The wheel of a slow field vehicle is made in two halves, welded together. This is the half toward the vehicle.

- Datum: the hub's mounting face, on the tyre's middle plane.
- Hub: pilot 116.8 mm, eight M12 threads on a 165.1 mm circle, drum 250 mm in diameter behind the face.
- Tyre 9.5-16 on a W8 × 16 rim: bead seat 405 mm in diameter, flange 101.5 mm inward from the datum. The bead must be levered on over the flange.
- The other half's disc lies on this one's outer face and shares its bolts.
- The leg of the vehicle stands 141 mm inward from the datum.
- Load 1200 kg; side skid of 7.1 kN at the ground, 412 mm below the axle.
- 20 a year; mud, stones, rain.

Twenty round shells a year with a deep profile suit spinning: one mandrel, no press tools. I spin 4 mm S355.

From the disc the wall runs inward as a well of 180 mm radius, flaring by 4 mm so that it leaves the mandrel, then steps up to the 202.5 mm seat and turns out into the flange. The well gives the bead about 20 mm to drop into while the far side is levered over the lip. Inside, it clears the hub drum by 51 mm. The lip ends about 114 mm inward, 27 short of the leg.

The pilot hole is 117.2 mm and the bolt holes 13.5. A skid tips the wheel with 7.1 × 0.412 = 2.9 kN m, which is 4 × 2.9/(8 × 0.165) = 8.8 kN on the worst bolt. I estimate about 350 MPa in the disc beside it, at yield, so that case must be tested.

The part in OpenSCAD (millimetres):

```openscad
// Inner rim.

$fn = 96;

CLEAR = 13.5;  // clearance hole for an M12 wheel bolt
TYRE_AT = 26;
BEAD_R = 202.5;
BEAD_W = 203;
RIM_T = 4;
DISC_AT = 30;
// wheel mount 8 on 6.5 inch
WHEEL_BOLT_COUNT = 8;
WHEEL_CIRCLE = 165.1;
PILOT_D = 117;

RIM_DEPTH = BEAD_W / 2 - TYRE_AT + DISC_AT;
RIM_WELL = 176;
SEAT = BEAD_R - RIM_T;

eps = 0.01;

// The inside of the rim, from the pilot hole to the lip: [radius, z]
RIM_LINE = [
    [PILOT_D / 2 + 0.1, 0],
    [RIM_WELL, 0],
    [RIM_WELL + 4, RIM_DEPTH - 36],
    [SEAT, RIM_DEPTH - 30],
    [SEAT, RIM_DEPTH],
    [220, RIM_DEPTH],
    [222.5, RIM_DEPTH + 8]
];
// one for each inner point of RIM_LINE
RIM_FILLETS = [14, 9, 5, 8, 5];
ARC_STEPS = [8, 5, 5, 6, 5];

function heading(a, b) = atan2(b[1] - a[1], b[0] - a[0]);
function right_of(h) = [sin(h), -cos(h)];

// Rounded corner at p between headings h1 and h2, shifted d to the right
function corner(p, h1, h2, r, d, steps) =
    let (
        side = sign(h2 - h1),
        setback = r * tan(abs(h2 - h1) / 2),
        centre = p - setback * [cos(h1), sin(h1)] - side * r * right_of(h1)
    )
    [for (k = [0 : steps])
        centre + (side * r + d) * right_of(h1 + (h2 - h1) * k / steps)];

// The filleted rim line, shifted d to the right
function rim_line(d) =
    let (
        p = RIM_LINE,
        last = len(p) - 1,
        h = [for (i = [0 : last - 1]) heading(p[i], p[i + 1])]
    )
    concat(
        [p[0] + d * right_of(h[0])],
        [for (i = [1 : last - 1])
            each corner(p[i], h[i - 1], h[i], RIM_FILLETS[i - 1], d, ARC_STEPS[i - 1])],
        [p[last] + d * right_of(h[last - 1])]
    );

module rim_profile() {
    inside = rim_line(0);
    outside = rim_line(RIM_T);
    polygon(concat(outside, [for (i = [len(inside) - 1 : -1 : 0]) inside[i]]));
}

module wheel_bolt_holes() {
    for (k = [0 : WHEEL_BOLT_COUNT - 1])
        rotate([0, 0, 22.5 + 360 * k / WHEEL_BOLT_COUNT])
            translate([WHEEL_CIRCLE / 2, 0, -RIM_T - eps])
                cylinder(d = CLEAR, h = RIM_T + 2 * eps, $fn = 48);
}

difference() {
    rotate_extrude($fn = 120) rim_profile();
    wheel_bolt_holes();
}
```
